A glowing ring closes the round hub of a desk robot's arm. It spreads the light of several lamps, keeps a disc in place, and comes out when service needs the screws below.

Measure depth from the hub's outer face. The recess is 31.4 mm across and 6 mm deep, with a floor 1.5 mm thick. At 30°, 150° and 270° the floor has slots, 18° wide, from radius 13.7 to 15.7 mm; below it there is room down to 11 mm. The lamp board, its top at 5 mm, has notches 5.2 mm wide at the same places. The disc is 23.2 mm across with a flange of 24.8 mm, whose top must be held 1.8 mm deep. Two ribs on the disc, about 4.6 mm apart, straddle whatever passes at 30°.

Children will pick at it; a service blade must still lift it. Indoor use, 20,000 a year.

It must pass light and bend without cracking, so it is polycarbonate, injection moulded. The ring is 1.8 mm thick, flush with the hub, and covers the disc's flange; that is what holds the disc.

Three legs, 4 mm wide, go down through board and floor and hook under it. The hooks point outward past the ring's edge, so the two mould halves form them without slides. The leg at 30° also fits between the disc's ribs and keeps the disc from turning.

The hooks' backs slope at 35° instead of forming a ledge. They draw the ring down and let it out again under a firm pull. Each leg is about 1.2 mm thick and 6.5 mm long and bends 0.5 mm on the way, pressing with some 7 N. With friction of 0.3 all three let go at about 26 N, to be tested. The strain is 2%, which polycarbonate takes for the odd repair.

A small notch in the rim admits the blade, and fingernails find little else.

The model, in CadQuery:

```python
"""Light ring. Three catches whose backs slope at 35 degrees draw it in; it is prised out at its notch to reach the hub's screws.

Z is the hub's axis and points outward; the hub's outer face, from which depths are measured, lies at z = 96.
"""

from math import radians, tan
import cadquery as cq

DRAFT = 0.6
PUCK_OUT = 96
RING_R = 15.6
DISC_R = 11.6
RING_T = 1.8
HUB_SCREW_ANGLES = (90, 210, 330)
LEG_ANGLES = (30, 150, 270)
LEG_W = 4
RECESS_UNDER = 88.5


def lean(height, angle=DRAFT):
    """How far a drafted wall leans over its height."""
    return abs(height) * tan(radians(angle))


def turn(corners):
    """Revolves an outline of (radius, z) about Z."""
    return cq.Workplane("XZ").polyline(corners).close().revolve(360, (0, 0, 0), (0, 1, 0))


def inward(x, z):
    """A workplane at (x, 0, z) that faces down Z."""
    return cq.Workplane(cq.Plane(origin=(x, 0, z), xDir=(1, 0, 0), normal=(0, 0, -1)))


RING_UNDER = PUCK_OUT - RING_T
CATCH_Z = RECESS_UNDER - 0.8

tip, leg = CATCH_Z - 1.9, RING_R + lean(RING_UNDER - RECESS_UNDER)

# a catch
more = lean(RING_UNDER - tip)
block = inward(leg, RING_UNDER).rect(6 + 2 * more, LEG_W + 2 * more).extrude(RING_UNDER - tip, taper=DRAFT)
catch = (
    turn([
        (leg - 1.25, RING_UNDER),
        (leg - 1.1, tip),
        (leg - 0.2, tip),
        (leg + 0.55, CATCH_Z - 0.3),
        (leg + 0.55, CATCH_Z),
        (leg, RECESS_UNDER),
        (RING_R, RING_UNDER),
    ])
    .rotate((0, 0, 0), (0, 0, 1), 180)
    .intersect(block)
)

ring = (
    turn([
        (DISC_R + 0.1, RING_UNDER),
        (RING_R, RING_UNDER),
        (RING_R - 0.03, PUCK_OUT),
        (DISC_R + 0.1, PUCK_OUT),
    ])
    .faces(">Z")
    .edges("%CIRCLE")
    .fillet(0.3)
)
for angle in LEG_ANGLES:
    ring = ring.union(catch.rotate((0, 0, 0), (0, 0, 1), angle))

# notch for a blade
more = lean(RING_T)
notch = (
    inward(RING_R, PUCK_OUT)
    .placeSketch(cq.Sketch().rect(1.6 + 2 * more, 2.6 + 2 * more).vertices().fillet(0.4 + more))
    .extrude(RING_T, taper=DRAFT)
    .rotate((0, 0, 0), (0, 0, 1), HUB_SCREW_ANGLES[1])
)

result = ring.cut(notch)
```
